This is the floor panel of a clear, open-fronted cleanroom organizer, and it lies with its whole underside on an earthed bench mat. Measured from its centreline and front edge, two side panels 4.5 mm thick stand with their outer faces at ±203.25 mm and run the full depth. Two dividers 4.5 mm thick stand at ±67 mm and run from the rear edge to 4.2 mm behind the front. The feet of all four end 3.5 mm above the mat. Behind, a back panel takes the rear edge in a rebate 4.7 mm high, whose floor is 187 mm from the front. The uprights bring down up to 400 N in all, and three boats of 20 N stand between them. The panel must drain charge, stand wiping with isopropyl alcohol and let dirt be wiped out at the front. We need 200 a year.

The bench carries this panel, so bending doesn't size it. Even if one divider brought down all 400 N, its foot would press with 400 / (182.8 × 4.5) = 0.5 MPa. The material is clear PVC sheet with dissipative faces, 4.5 mm thick, which fits the back's rebate with 0.2 mm to spare.

Solvent cement doesn't bond to the dissipative layer, so the uprights stand on routed floors 1 mm deep, which leave the 3.5 mm asked for. The sheet's thickness varies by up to 0.2 mm either way, so the cutter's height is set from the underside, not from the upper face. The same cuts locate them, with 0.2 mm of play at each flank for cement.

The sides get open rebates at the two ends. The dividers get dados that stop 1.75 mm short of the front, so the front edge stays whole between the sides. Each dado's round end lies ahead of the divider's square foot and is filled with cement. All grooves are at least 4.7 mm wide, so a 4 mm cutter can finish both flanks. The floor has no lip, and the underside is plain for full contact with the mat. But the sheet's core insulates, and so does the cut front edge: with that edge bare, the floor can't drain to the mat. After cementing, the front edge must be coated with a dissipative lacquer that stands isopropyl alcohol and laps onto the upper face and the underside.

The part in build123d (millimetres):

```python
"""Base. Front edge at -y; the origin is in the middle of the upper face."""

from build123d import *

COLUMNS = 3
CUBBY = 129.5  # clear width between uprights
DEPTH = 190.5  # takes a 25-slot boat, 143 long
SHEET = 4.5  # bought within 0.2
DADO_DEPTH = 1
LAND_DEPTH = 0.3
PLAY = 0.2  # at each flank; the cement fills it flush
PITCH = CUBBY + SHEET
WIDTH = COLUMNS * PITCH + SHEET
DADO = SHEET + 2 * PLAY
SEAT = SHEET - DADO_DEPTH  # sheet left under a dado
LAND_SEAT = SHEET - LAND_DEPTH  # from the front edge back to the dividers
PANEL_DEPTH = DEPTH - SEAT
DIVIDER_DEPTH = PANEL_DEPTH - LAND_SEAT  # length of a divider's foot

with BuildPart() as base:
    with BuildSketch():
        Rectangle(WIDTH, PANEL_DEPTH)
    extrude(amount=-SHEET)
    with BuildSketch():  # rebates for the sides and stopped dados for the dividers
        with GridLocations(COLUMNS * PITCH, 0, 2, 1):
            Rectangle(DADO, PANEL_DEPTH)
        with Locations((0, LAND_SEAT / 2)), GridLocations(PITCH, 0, COLUMNS - 1, 1):
            SlotCenterToCenter(DIVIDER_DEPTH, DADO, rotation=90)
    extrude(amount=-DADO_DEPTH, mode=Mode.SUBTRACT)

result = base.part
```
